A greenhouse robot has a closed electrical housing along each side and an open, wet space between them. Cables must cross that space, under the conveyor's deck, without being exposed to it.

- Ends: each meets the flat inner face of a housing wall of 0.91 mm sheet steel. The two faces are 496.6 mm apart and parallel. An opening will be cut in each wall to suit.
- Contents: up to eleven cables of 4 to 9 mm, laid in two layers.
- Free height: from 192 to 260 mm above the floor, between a brake lever and the deck's bearers.
- The joints to both walls must keep out dripping water, and the whole becomes part of a welded, coated steel frame.
- Number: 40 a year.

Two layers of 9 mm cable need at least 18 mm of height, and six side by side need 54 mm of width. A standard rectangular tube, 88.9 × 38.1 with a 1.6 wall, gives 85.7 × 34.9 inside. That leaves room to draw in a cable later, and its 38.1 height fits the 68 available.

A folded sheet trough with a lid would do the same, but with a long seam to seal. The tube is closed all round, so only its two ends need sealing.

I saw it square to 496.6, so that it butts against both walls. Stitch welds hold it there, and seam sealer closes the gaps between them. Mild steel S235 welds to the sheet and takes the same coat as the frame. It has no holes: the cables enter and leave only inside the housings.

The model, in build123d:

```python
"""Cable duct. The origin is the tube's middle, which lies 224 above the floor; x runs from wall to wall, and z up."""

import math
from types import SimpleNamespace as Sizes
from build123d import *

LINER = 0.91
SKIN = 1.21
TUBE = 38.1
TUBE_R = 3
WIDTH = 800
WELL = 248  # half the opening between the side housings
SILL_X = WIDTH / 2 - SKIN - TUBE / 2
INNER_X = WELL + SKIN + TUBE / 2
CABLE_TRAY = Sizes(x=(INNER_X - TUBE / 2, SILL_X - TUBE / 2), top=206, low=160, end=4, play=0.3, gland=272)
DUCT = Sizes(w=88.9, h=38.1, wall=1.6, y=(340, 1085), z=224)
X = Vector(1, 0, 0)
Y = Vector(0, 1, 0)
CUT = Mode.SUBTRACT


def both(*values):
    return [s * v for v in values for s in (-1, 1)]


def outline(corners):
    """A face through corners (u, v); a third number rounds the corner, or chamfers it if it is negative."""
    edges, ends = [], []
    for k, (u, v, *size) in enumerate(corners):
        at = Vector(u, v)
        a, b = ((Vector(*corners[i % len(corners)][:2]) - at).normalized() for i in (k - 1, k + 1))
        half, size = math.radians(a.get_angle(b)) / 2, size[0] if size else 0
        back = size / math.tan(half) if size > 0 else -size
        ends.append((at + a * back, at + b * back))
        if size > 0:
            edges.append(Edge.make_three_point_arc(ends[-1][0], at + (a + b).normalized() * (size / math.sin(half) - size), ends[-1][1]))
        elif size:
            edges.append(Edge.make_line(*ends[-1]))
    edges += [Edge.make_line(p[1], q[0]) for p, q in zip(ends, ends[1:] + ends[:1]) if (p[1] - q[0]).length > 1e-6]
    return Face(Wire.combine(edges)[0])


def box_corners(us, vs, size=0):
    return [(us[0], vs[0], size), (us[1], vs[0], size), (us[1], vs[1], size), (us[0], vs[1], size)]


def prism(corners, axis, span, mode=Mode.ADD):
    """Extrudes an outline along X (corners are y, z), Y (x, z) or Z (x, y)."""
    plane = Plane.YZ if axis == X else Plane.XZ if axis == Y else Plane.XY
    extrude(Pos(axis * min(span)) * (plane * outline(corners)), amount=max(span) - min(span), dir=axis, mode=mode)


def square_tube(w, h, wall, axis, span):
    prism(box_corners(both(w / 2), both(h / 2), max(TUBE_R, wall + 0.9)), axis, span)
    prism(box_corners(both(w / 2 - wall), both(h / 2 - wall), 0.9), axis, span, CUT)


with BuildPart() as duct:
    square_tube(DUCT.w, DUCT.h, DUCT.wall, X, both(CABLE_TRAY.x[0] - LINER))

result = duct.part
```
